Where an arm's leads leave a drone's electronics bay, something must keep pesticide mist and hose water out and protect the leads from metal edges. The bay's wall is 2 mm thick with an 18 mm hole; measured outward from its inner face, a horizontal 30 mm tube begins at 7 mm, and the edges of its own 18 mm hole, in line with the first, reach to 12 mm. Two 4 mm wires, 4.5 mm either side of the centre, and a 2 mm lead at the centre pass through with plugs already fitted that are larger than the leads; 3,000 are wanted each year.

One soft plug can seal the wall and line the tube's hole as well, so I make it long enough for both: 13.5 mm under the lip. EPDM suits water and weather, and the shape is simple to compression mould, parted under the lip.

The body tapers from 19.2 mm at the lip to 18.6 mm near its end. It is therefore squeezed in the 18 mm hole and tightest at the wall. The last millimetre narrows to 17 mm to start it by hand. A 21 mm lip, 2 mm thick, stops it on the inside of the wall.

The three bores match the leads: 4, 2 and 4 mm in a row, with 1.5 mm of rubber between them. As the plugs cannot pass, a blade slits the finished moulding to each bore, and the hole's squeeze closes the slits round the leads.

The part in FreeCAD (millimetres):

```python
"""Wall bush. The lip's underside, which meets the wall's inner face, is z = 0; outward is -z. The slits are not drawn."""

import FreeCAD as App
import Part
from FreeCAD import Vector

STRUT_WINDOW = 18
ARM_WIRE = 4
SIGNAL_WIRE = 2
WIRE_PITCH = 4.5
WALL_BUSH_L = 13.5
SEAL_GRIP = 0.3
GROMMET_LIP = 2


ARM_BORES = [(ARM_WIRE, WIRE_PITCH), (ARM_WIRE, -WIRE_PITCH), (SIGNAL_WIRE, 0)]  # diameter, and place in the bundle


def lead_bores(bores, z0, z1):
    return [Part.makeCylinder(d / 2, z1 - z0, Vector(x, 0, z0)) for d, x in bores]


hole = STRUT_WINDOW
length = WALL_BUSH_L
bores = ARM_BORES

r = hole / 2
lip = Part.makeCone(r + 1.5, r + 1.4, GROMMET_LIP)
plug = Part.makeCone(r + SEAL_GRIP, r + 2 * SEAL_GRIP, length - 1, Vector(0, 0, 1 - length))
nose = Part.makeCone(r - 0.5, r + SEAL_GRIP, 1, Vector(0, 0, -length))

bush = lip.fuse([plug, nose]).removeSplitter()
bush = bush.cut(lead_bores(bores, -length, GROMMET_LIP))

result = bush
Part.show(result)
```
